- Holds a small motor against a gearbox wall and stops its body from turning.
- Datum: motor axis, at the gearbox wall; lengths run away from the wall.
- Motor: can 20.1 mm across with two flats 15.1 mm apart, 25 mm long; the last 5 mm is an end cap 0.4 mm smaller all round. A rear bearing, 10 mm across, stands out 2 mm. Solder tags 6.6 mm either side of the axis stand out 3 mm.
- The wall's side centres the motor by its front boss.
- Two posts on the gearbox, 6 mm high, stand 14.5 mm either side of the axis, level with it, with 1.75 mm screw pilots.
- A deck lies 11.7 mm above the axis.
- Torque: 3.6 mN m at stall.
- The tags are soldered after fitting.
- 6,000 needed each year.

The front boss already centres the motor, so the cup only has to key it and shut it in. It is a moulded ABS shell with 1.5 mm walls that follows the can's flats.

The flats lie level. A rounded side turned upward would need 10.05 + 0.25 + 1.5 = 11.8 mm, and the deck is at 11.7. With a flat on top the cup reaches 9.3 mm and clears it.

The mouth starts at the posts' tops, and the inside is 19.3 mm deep, so the 25 mm motor has 0.3 mm of end play and is never squeezed. Side play is 0.25 mm at the mouth. The draft reduces it to about 0.1 mm at the end of the full-size can.

Two ears take screws into the posts. A slot of 16.2 × 10.6 mm in the floor lets the rear bearing and tags through for soldering, while the floor round it still holds the motor.

The model, in FreeCAD:

```python
"""Motor cup. Keys the motor by its flats and shuts it in against the gearbox.
z = 0 is the mouth, on the posts' tops 6 mm from the gearbox wall; z runs away from the wall."""

import math

import FreeCAD as App
import Part
from FreeCAD import Vector

DRAFT = 0.6
TAPPING_HOLE = 2.4
MOTOR_D = 20.1
MOTOR_FLATS = 15.1
MOTOR_L = 25
MOTOR_TAG_X = 6.6
MOTOR_TAIL_D = 10
CUP_WALL, CUP_POST, CUP_EAR_X, CUP_EAR_D, CUP_PLAY = 1.5, 6, 14.5, 5.6, 0.25
CUP_DEPTH = MOTOR_L - CUP_POST + 0.3


def motor_outline(grow, z=0):
    r = MOTOR_D / 2 + grow
    flat = MOTOR_FLATS / 2 + grow
    corner = 1 + grow
    # centre of the corner fillet, then its end on the circle and its middle
    cy = flat - corner
    cx = math.sqrt((r - corner) ** 2 - cy ** 2)
    a = math.atan2(cy, cx)
    ex, ey = r * math.cos(a), r * math.sin(a)
    b = (a + math.pi / 2) / 2
    mx, my = cx + corner * math.cos(b), cy + corner * math.sin(b)

    def arc(*points):
        return Part.Arc(*[Vector(x, y, z) for x, y in points]).toShape()

    def line(*points):
        return Part.LineSegment(*[Vector(x, y, z) for x, y in points]).toShape()

    return Part.Wire([
        arc((ex, -ey), (r, 0), (ex, ey)),
        arc((ex, ey), (mx, my), (cx, flat)),
        line((cx, flat), (-cx, flat)),
        arc((-cx, flat), (-mx, my), (-ex, ey)),
        arc((-ex, ey), (-r, 0), (-ex, -ey)),
        arc((-ex, -ey), (-mx, -my), (-cx, -flat)),
        line((-cx, -flat), (cx, -flat)),
        arc((cx, -flat), (mx, -my), (ex, -ey)),
    ])


def slot_outline(x, r, z=0):
    """Slot along x with its end centres at -x and x."""
    return Part.Wire([
        Part.Arc(Vector(x, -r, z), Vector(x + r, 0, z), Vector(x, r, z)).toShape(),
        Part.LineSegment(Vector(x, r, z), Vector(-x, r, z)).toShape(),
        Part.Arc(Vector(-x, r, z), Vector(-x - r, 0, z), Vector(-x, -r, z)).toShape(),
        Part.LineSegment(Vector(-x, -r, z), Vector(x, -r, z)).toShape(),
    ])


def motor_body(grow, height, end_fillet):
    """Drafted body on the motor's outline, with its far end rounded."""
    end = motor_outline(grow - height * math.tan(math.radians(DRAFT)), height)
    body = Part.makeLoft([motor_outline(grow), end], True, True)
    edges = [e for e in body.Edges if e.CenterOfMass.z > height - 0.01]
    return body.makeFillet(end_fillet, edges)


cup = motor_body(CUP_PLAY + CUP_WALL, CUP_DEPTH + CUP_WALL, 1.2)

ear_r = CUP_EAR_D / 2
ears = Part.makeLoft([
    slot_outline(CUP_EAR_X, ear_r),
    slot_outline(CUP_EAR_X, ear_r - CUP_WALL * math.tan(math.radians(1)), CUP_WALL),
], True, True)
cup = cup.fuse(ears).removeSplitter()

cup = cup.cut(motor_body(CUP_PLAY, CUP_DEPTH, 0.5)).removeSplitter()
mouth = min(cup.Faces, key=lambda f: f.CenterOfMass.z)
inner_wire = min(mouth.Wires, key=lambda w: w.BoundBox.XLength)
cup = cup.makeChamfer(0.3, inner_wire.Edges)

# for the rear bearing and the tags
tail_r = (MOTOR_TAIL_D + 0.6) / 2
tail = Part.Face(slot_outline(MOTOR_TAG_X + 1.5 - tail_r, tail_r, CUP_DEPTH))
cup = cup.cut(tail.extrude(Vector(0, 0, CUP_WALL)))

for x in (-CUP_EAR_X, CUP_EAR_X):
    cup = cup.cut(Part.makeCylinder(TAPPING_HOLE / 2, CUP_WALL, Vector(x, 0, 0)))

result = cup
Part.show(result)
```
